A small plastic cable outlet is screwed onto the cover of a servo motor that gets wet with coolant. This part seals between the two, around the opening for the cable. We need 6,000 a year.

Measured from the outlet's centre, x along the motor and y across it:
- The outlet's underside is 12 × 24 mm with 2 mm corner radii, flat.
- Two round feet, 4.8 mm across and 1.2 mm high, stand on it at y = ±9. They rest on the cover, which is flat too, and the screws pass through them into blind holes.
- The cover's opening is a slot 9 mm long across the motor and 4.4 mm wide, centred at x = −0.75. A plug must pass through it.
- Water must not get in at IP67; the joint runs near 100 °C.
- Nothing may show outside the outlet's edge.

Both faces are flat, so a flat gasket cut from sheet on a steel-rule die is enough. NBR stands coolant and oil. Near 100 °C it is close to its limit, but here it does not move or rub; its life should be tested.

The feet hold the gap at 1.2 mm. Sheet of 1.5 mm is therefore squeezed by 20 %, however hard the screws are turned.

The outline follows the outlet 1 mm inside its edge, and the slot matches the cover's opening, so the plug passes. Round each foot is a notch 5.2 mm wide, 0.2 mm clear on each side and open to the end of the gasket. The screws thus lie outside the seal, which is safe because their holes are blind. The narrowest band of rubber, between slot and notch, is 1.9 mm.

That 1 mm is room for the squeeze. Rubber keeps its volume, so at the outlet's full 12 × 24 mm the 4.55 mm band on the slot's wider side would grow to 4.55 × 1.5 / 1.2 = 5.7 mm, and show about 0.6 mm outside the edge. The outline is therefore 10 × 22 mm with 1 mm corners. The same band is now 3.55 mm wide and grows to 3.55 × 1.5 / 1.2 = 4.4 mm, about 0.4 mm out on each side, so it stays inside the edge.

The model, in CadQuery:

```python
"""Encoder gasket."""

import math
import cadquery as cq

PLUG_SLOT_AT = 135.75
PLUG_SLOT_L = 9
PLUG_SLOT_W = 4.4
OUTLET_AT = 135
OUTLET_L = 12
OUTLET_W = 24
OUTLET_R = 2
OUTLET_SCREW_SPAN = 18
GASKET_T = 1.5
GASKET_INSET = 1  # inside the outlet's edge, room for the rubber that the squeeze pushes out
OUTLET_FOOT_D = 4.8
OUTLET_SCREW_XY = [(0, side * OUTLET_SCREW_SPAN / 2) for side in (-1, 1)]
PLUG_SLOT_X = OUTLET_AT - PLUG_SLOT_AT

gasket = (
    cq.Workplane("XY")
    .box(
        OUTLET_L - 2 * GASKET_INSET,
        OUTLET_W - 2 * GASKET_INSET,
        GASKET_T,
        centered=(True, True, False),
    )
    .edges("|Z")
    .fillet(OUTLET_R - GASKET_INSET)
)
plug_slot = (
    cq.Workplane("XY")
    .pushPoints([(PLUG_SLOT_X, 0)])
    .slot2D(PLUG_SLOT_L, PLUG_SLOT_W, 90)
    .extrude(GASKET_T)
)
foot_slots = (
    cq.Workplane("XY")
    .pushPoints([(x, y + math.copysign(OUTLET_FOOT_D, y)) for x, y in OUTLET_SCREW_XY])
    .slot2D(2 * OUTLET_FOOT_D + OUTLET_FOOT_D + 0.4, OUTLET_FOOT_D + 0.4, 90)
    .extrude(GASKET_T)
)

result = gasket.cut(plug_slot).cut(foot_slots)
```
